- The fixed foot of a palletizing robot. Datum: turning axis and mounting face, x to the front.
- Below: steel plate with M24 threads at x ±378, y ±240 and ±335, and 20 mm pins at (−385, 288) and (385, −288).
- Above: the reducer's carrier, 376 mm across, faces down at z 185, with eighteen M16 threads on a 260 circle. A cable tube with a collar of 124 x 6 ends there.
- A harness of 34 mm enters at the rear through a junction box (plate at x −352, entry of 60 at z 90), and rises through the centre.
- A stop toggle slides at the rear on a radius of 302: foot 59 wide, 23.5 high, ±12° long, swinging ±15° between buffers of 32. A crash brings some 107 kN.
- Also screwed or pressed on: the toggle's cover, 8 thick, with twelve M8 on radii of 265 and 339 at ±5, ±15 and ±25° from the rear; the junction box's plate with four M8 at y ±110, z 45 and 145, and an M8 earth stud at y 78, z 132; a harness clamp, M8, under the roof at (−205, 0), z 142; a bumper, M8, on the roof at (−175, 305); a zeroing pin with a shank of 10 x 14 on a seat at z 203, radius 268, −52.5°; the bonding lead, M8, on the flange at (−385, −288); a pin of 5 x 12 through the cable tube's collar, pressed in 7 deep at (−56, 0), z 179, which keeps the tube from turning.
- Overturning 24 kN m, turning 9.8 kN m.
- Two truck forks of 160 x 60, 544 apart, lift the robot.
- Dusty hall; 1,000 a year.

Cable room, fork ways and a round seat in one stiff piece point to a cored casting, and ductile iron takes the stop's blows. It is a shell, open below, with a roof of 12 to 16.

The flange is 830 wide and 34 thick, spot faced to 32 under the M24 washers. The carrier sits in a spigot bore of 376, 5 deep, on a boss 40 thick, spot faced to 36; its M16 screws go in from below. Turning torque gives them 9.8 / 0.13 / 18 = 4.2 kN each, which friction carries.

The middle narrows as a funnel from about 138 to 93 with a rounded edge, so the twisting harness meets no corner. Fork pockets of 200 x 76 run from end to end.

At the rear a raised pad holds the toggle's groove, 60 wide, 24 deep and ±33° long, which leaves room for the buffers. Groove and junction box face are milled. Main seats carry 4 mm of stock.

CAD program (CadQuery, mm):

```python
"""Base."""

import math
import cadquery as cq


class Bolts:
    """A screwed joint: thread, screw length, clamped thickness and places."""

    def __init__(self, size, length, grip, points):
        self.size = size
        self.length = length
        self.grip = grip
        self.points = points


def polar(r, angle):
    return r * math.cos(math.radians(angle)), r * math.sin(math.radians(angle))


def circle(d, count, start=0):
    return tuple(polar(d / 2, start + 360 * k / count) for k in range(count))


def grid(xs, ys):
    return tuple((x, y) for x in xs for y in ys)


PITCH = {8: 1.25}
CLEARANCE = {16: 17.5, 24: 26}
STOCK, DRAFT, LEAD_IN = 4, 2, 1  # castings: machining stock, draft, chamfer at each seat
SLOPE = math.tan(math.radians(DRAFT))
GATE = (40, 26)  # the pad that is left where a casting was poured
SEAM = 0.6  # bosses are widest this far off the parting
HUB, BORE, HUB_BOLTS = 376, 100, Bolts(16, 60, 36, circle(260, 18, 10))  # of the reducer that stands on the base
HUB_SPIGOT = 5
BASE_W, BASE_FLANGE, BASE_DECK, BASE_TOP, BASE_WALL = 830, 34, 178, 185, 12
BASE_FOOT, BASE_ROOF = (690, 816), (470, 770)
FORK_Y, FORK_Z, FORK_W, FORK_H = 272, 126, 200, 76
LASHING_HOLE, LASHING_PITCH, LASHING_Z = (34, 20), 130, 58
BUMPER_AT = (-175, 305)
BASE_PANEL = (250, 200, 120, 3)  # width at its foot and top, height, depth
BASE_WASHER, BASE_BOLTS = 4, Bolts(24, 65, 36, grid((-378, 378), (-335, -240, 240, 335)))
BASE_PINS, PIN_D = ((-385, 288), (385, -288)), 20
EARTH_BOLT = Bolts(8, 16, 0, ((-385, -288),))  # for the 16 mm2 bonding lead
BOX_SEAT_X, BOX_INLET, BOX_INLET_Z, BOX_PLATE_T, GASKET_T = -350, 100, 90, 10, 2
BOX_FACE = (380, 240)
M8_WASHER = (8.4, 16, 1.6)
BOX_BOLTS = Bolts(8, 25, BOX_PLATE_T + GASKET_T + M8_WASHER[2], grid((-110, 110), (-45, 55)))
BASE_STUD = (-78, 42)
CLAMP_HOLE = 6.6
TOGGLE_FOOT = (59, 12, 23.5)
TOGGLE_SWING = 15
TOGGLE_BUFFER = (32, 22)
TRACK_W = 60
TRACK_Z = (178, 202)
TRACK_PAD = (99, 39)
A1_DOG_R = 302
TRACK_BOLTS = Bolts(8, 25, 8, tuple(polar(A1_DOG_R + r, angle) for r, angle in grid((-37, 37), range(-25, 26, 10))))
A1_GAUGE = (268, -52.5)
GAUGE_EAR = 36
NOTCH_SHANK = (10, 14)
A1_NOTCH_Z = 203
BASE_HOLD_X, BASE_HOLD_Z = -205, 142  # the boss for the harness clamp under the roof
COLLAR = (124, 6)
DRIVE_PIN = (5, 12, 7)  # through a cable tube's collar, so that the tube goes with its carrier: diameter, length, pressed length


def near(z, x=0, y=0):
    return cq.Plane((x, y, z), (1, 0, 0), (0, 0, 1))


def far(z, x=0, y=0):
    return cq.Plane((x, y, z), (1, 0, 0), (0, 0, -1))


def track(z):
    """A plane about the centre of the toggle's ring, with its x pointing to the middle of the track."""
    return cq.Plane((0, 0, z), (-1, 0, 0), (0, 0, 1))


def bored(z, d, depth):
    """A seat about Z, sunk from z, with a lead-in."""
    r = d / 2
    return (
        cq.Workplane("XZ")
        .polyline([(0, z), (r + LEAD_IN, z), (r, z - LEAD_IN), (r, z - depth), (0, z - depth)])
        .close()
        .revolve(360, (0, 0, 0), (0, 1, 0))
    )


def drilled(plane, points, d, depth):
    return cq.Workplane(plane).pushPoints(points).circle(d / 2).extrude(-depth)


def tapped(plane, points, size, depth):
    """Threads have a deeper core hole."""
    pitch = PITCH[size]
    return drilled(plane, points, size, depth).union(drilled(plane, points, size - pitch, depth + 2 * pitch))


def tapped_for(plane, bolts):
    return tapped(plane, bolts.points, bolts.size, math.ceil(bolts.length - bolts.grip + 2 * PITCH[bolts.size]))


def polygon(points):
    return cq.Wire.makePolygon([cq.Vector(x, y, 0) for x, y in points], close=True)


def outline(points, radius):
    """A closed outline with rounded corners."""
    wire = polygon(points)
    return wire.fillet2D(radius, wire.Vertices())


def curved(width, angle, radius, inset=0):
    """A stretch of the ring on which the stop toggle slides, about the x axis, drawn in by the inset all round."""
    inner, outer = A1_DOG_R - width / 2 + inset, A1_DOG_R + width / 2 - inset
    inner_angle, outer_angle = (angle - math.degrees(math.asin(inset / r)) for r in (inner, outer))
    wire = (
        cq.Workplane()
        .moveTo(*polar(outer, -outer_angle))
        .threePointArc((outer, 0), polar(outer, outer_angle))
        .lineTo(*polar(inner, inner_angle))
        .threePointArc((inner, 0), polar(inner, -inner_angle))
        .close()
        .val()
    )
    return cq.Sketch().face(wire).vertices().fillet(radius - inset)


def barrel(at, d, z0, z1):
    """A round boss along Z, d wide at z0, that narrows towards z1."""
    height = abs(z1 - z0)
    up = 1 if z1 > z0 else -1
    return cq.Workplane(
        obj=cq.Solid.makeCone(d / 2, d / 2 - height * SLOPE, height, cq.Vector(*at, z0), cq.Vector(0, 0, up))
    )


def drafted(points, radius, z1):
    """A body along Z with rounded corners, widest at the parting."""
    widest = -STOCK + 2 * SEAM
    rim = outline(points, radius)
    sections = [rim.offset2D(-0.01 - (z - widest) * SLOPE)[0].moved(cq.Location((0, 0, z))) for z in (widest, z1)]
    return cq.Workplane(obj=cq.Solid.makeLoft(sections, True))


def hipped(foot, top, z0, z1, radius, y=0):
    """A body that narrows from one rounded rectangle to another."""
    lower = cq.Sketch().rect(*foot).vertices().fillet(radius)
    upper = cq.Sketch().rect(*top).vertices().fillet(radius)
    return (
        cq.Workplane(near(z0, 0, y))
        .placeSketch(lower, upper.moved(cq.Location((0, 0, z1 - z0))))
        .loft()
        .faces(">Z")
        .edges()
        .fillet(8)
    )


BOX_SEAT = cq.Plane((BOX_SEAT_X, 0, BOX_INLET_Z), (0, -1, 0), (-1, 0, 0))
BUFFER_ANGLE = 2 * math.degrees(math.asin(TOGGLE_BUFFER[0] / 2 / A1_DOG_R))
TRACK_END, TRACK_DEPTH = TOGGLE_SWING + TOGGLE_FOOT[1] + BUFFER_ANGLE, TRACK_Z[1] - TRACK_Z[0]
EARTH_SEAT_Z, BOLT_SEAT_Z = BASE_FLANGE - 2, BASE_BOLTS.grip - BASE_WASHER
HUB_SEAT_Z = BASE_TOP - HUB_BOLTS.grip

# outer bodies and solid bosses
half, inner = BASE_W / 2, FORK_Y - FORK_W / 2 - BASE_WALL
side = [(half, half - 55), (half - 70, half), (70 - half, half), (-half, half - 55), (-half, inner + 46), (-335, inner + 40)]
flange = drafted(side + [(x, -y) for x, y in reversed(side)], 14, BASE_FLANGE)
hood = hipped(BASE_FOOT, BASE_ROOF, -STOCK, BASE_DECK, 24)
neck = drafted([(BOX_SEAT_X - 30, -150), (-170, -150), (-170, 150), (BOX_SEAT_X - 30, 150)], 12, BASE_DECK - 3)
seat = barrel((0, 0), HUB + 40, BASE_DECK - 8, BASE_TOP + HUB_SPIGOT)
pad_height = TRACK_DEPTH + 12.5
pad = (  # for the toggle's groove
    cq.Workplane(track(TRACK_Z[1] - pad_height))
    .placeSketch(
        curved(*TRACK_PAD, 16),
        curved(*TRACK_PAD, 16, pad_height * SLOPE).moved(cq.Location((0, 0, pad_height))),
    )
    .loft(ruled=True)
)
post = barrel(polar(*A1_GAUGE), GAUGE_EAR, BASE_DECK - 8, A1_NOTCH_Z)
gate = cq.Workplane(origin=(half + 1 - 4, 0, -STOCK)).box(8, *GATE, centered=(True, True, False))

# the room under the roof, around the bosses that hang in it
cable_room = drafted([(BOX_SEAT_X + 26, -136), (0, -136), (0, 136), (BOX_SEAT_X + 26, 136)], 20, BASE_DECK - 16)
middle = hipped((BASE_FOOT[0] - 28, 2 * inner + 12), (BASE_ROOF[0] - 14, 2 * inner), -STOCK, BASE_DECK - BASE_WALL, 20)
boss = barrel((0, 0), 328, BASE_DECK, HUB_SEAT_Z - STOCK).faces("<Z").edges().fillet(3)
hanger = barrel((BASE_HOLD_X, 0), 32, BASE_DECK, BASE_HOLD_Z).faces("<Z").edges().fillet(2)
funnel = (
    cq.Sketch()
    .face(polygon([(0, 130), (82, 130), (47, 170), (45, BASE_TOP + 30), (0, BASE_TOP + 30)]))
    .vertices(cq.selectors.NearestToPointSelector((47, 170, 0)))
    .fillet(20)
)
passage = cq.Workplane("XZ").placeSketch(funnel).revolve(360, (0, 0, 0), (0, 1, 0))  # a funnel, so that the harness meets no edge
inlet = barrel((0, 0), BOX_INLET, 12, -50).val().moved(cq.Location(BOX_SEAT))
room = middle.union(cable_room).cut(boss).cut(hanger).union(passage).union(inlet)

sides = [
    hipped((BASE_FOOT[0] - 28, FORK_W + 22), (BASE_FOOT[0] - 126, FORK_W + 2), -STOCK, FORK_Z - FORK_H / 2 - BASE_WALL, 20,
           s * (FORK_Y + 13))
    for s in (-1, 1)
]

# pockets for a forklift, and two lashing holes under each mouth
forks = (
    cq.Workplane("YZ", origin=(-BASE_FOOT[0] / 2, 0, 0))
    .pushPoints([(-FORK_Y, FORK_Z), (FORK_Y, FORK_Z)])
    .rect(FORK_W, FORK_H)
    .extrude(BASE_FOOT[0])
    .edges("|X")
    .fillet(26)
)
lashings = (
    cq.Workplane("YZ", origin=(-BASE_FOOT[0] / 2, 0, 0))
    .pushPoints([(y + dy, LASHING_Z) for y in (-FORK_Y, FORK_Y) for dy in (-LASHING_PITCH / 2, LASHING_PITCH / 2)])
    .slot2D(*LASHING_HOLE)
    .extrude(BASE_FOOT[0])
)

# sunk into the front wall
lean = cq.Vector((BASE_ROOF[0] - BASE_FOOT[0]) / 2, 0, BASE_DECK + STOCK)
front = cq.Plane(cq.Vector(BASE_FOOT[0] / 2, 0, -STOCK) + lean * 0.58, (0, 1, 0), cq.Vector(0, 1, 0).cross(lean))
foot, top, height, depth = BASE_PANEL
panel = cq.Workplane(obj=cq.Solid.makeLoft([
    outline([(-foot / 2 - out, -height / 2 - out), (foot / 2 + out, -height / 2 - out),
             (top / 2 + out, height / 2 + out), (-top / 2 - out, height / 2 + out)], 12 + out)
    .moved(cq.Location(front) * cq.Location((0, 0, out)))
    for out in (-depth, depth)
]))

base = flange
for body in (hood, neck, seat, pad, post, gate):
    base = base.union(body, clean=False)
for opening in (forks, lashings, room, *sides, panel):
    base = base.cut(opening, clean=False)

# mounting face
base = base.cut(cq.Workplane(origin=(0, 0, -2 * STOCK)).box(2 * BASE_W, 2 * BASE_W, 2 * STOCK, centered=(True, True, False)))

cuts = [
    # the seat of the box, and the toggle's groove
    cq.Workplane(BOX_SEAT).rect(*BOX_FACE).extrude(40),
    cq.Workplane(track(TRACK_Z[1])).placeSketch(curved(TRACK_W, TRACK_END, 11)).extrude(-TRACK_DEPTH),
    # faces
    drilled(near(EARTH_SEAT_Z + STOCK + 1), EARTH_BOLT.points, 44, STOCK + 1),
    drilled(near(HUB_SEAT_Z), HUB_BOLTS.points, 26, STOCK + 1),
    drilled(near(BOLT_SEAT_Z + STOCK + 1), BASE_BOLTS.points, 50, STOCK + 1),
    # seats and holes
    bored(BASE_TOP + HUB_SPIGOT, HUB, HUB_SPIGOT),
    bored(BASE_TOP, *COLLAR),
    drilled(near(BASE_TOP - COLLAR[1]), [((BORE + COLLAR[0]) / -4, 0)], DRIVE_PIN[0], DRIVE_PIN[2] + 1),
    drilled(near(BASE_TOP), HUB_BOLTS.points, CLEARANCE[16], HUB_BOLTS.grip + 1),
    drilled(near(BASE_FLANGE), BASE_BOLTS.points, CLEARANCE[24], BASE_FLANGE),
    drilled(near(BASE_FLANGE + 2), BASE_PINS, PIN_D, BASE_FLANGE + 2),
    drilled(near(A1_NOTCH_Z), [polar(*A1_GAUGE)], NOTCH_SHANK[0], NOTCH_SHANK[1] + 1),
    drilled(near(BASE_DECK), grid((-205, 205), (-112, 112)), CLAMP_HOLE, 20),
    # threads
    tapped_for(track(TRACK_Z[1]), TRACK_BOLTS),
    tapped_for(BOX_SEAT, BOX_BOLTS),
    tapped(BOX_SEAT, [BASE_STUD], 8, 16),
    tapped_for(near(EARTH_SEAT_Z), EARTH_BOLT),
    tapped(far(BASE_HOLD_Z, BASE_HOLD_X), [(0, 0)], 8, 17),
    tapped(near(BASE_DECK), [BUMPER_AT], 8, 15),
]
for cut in cuts:
    base = base.cut(cut, clean=False)

result = base
```
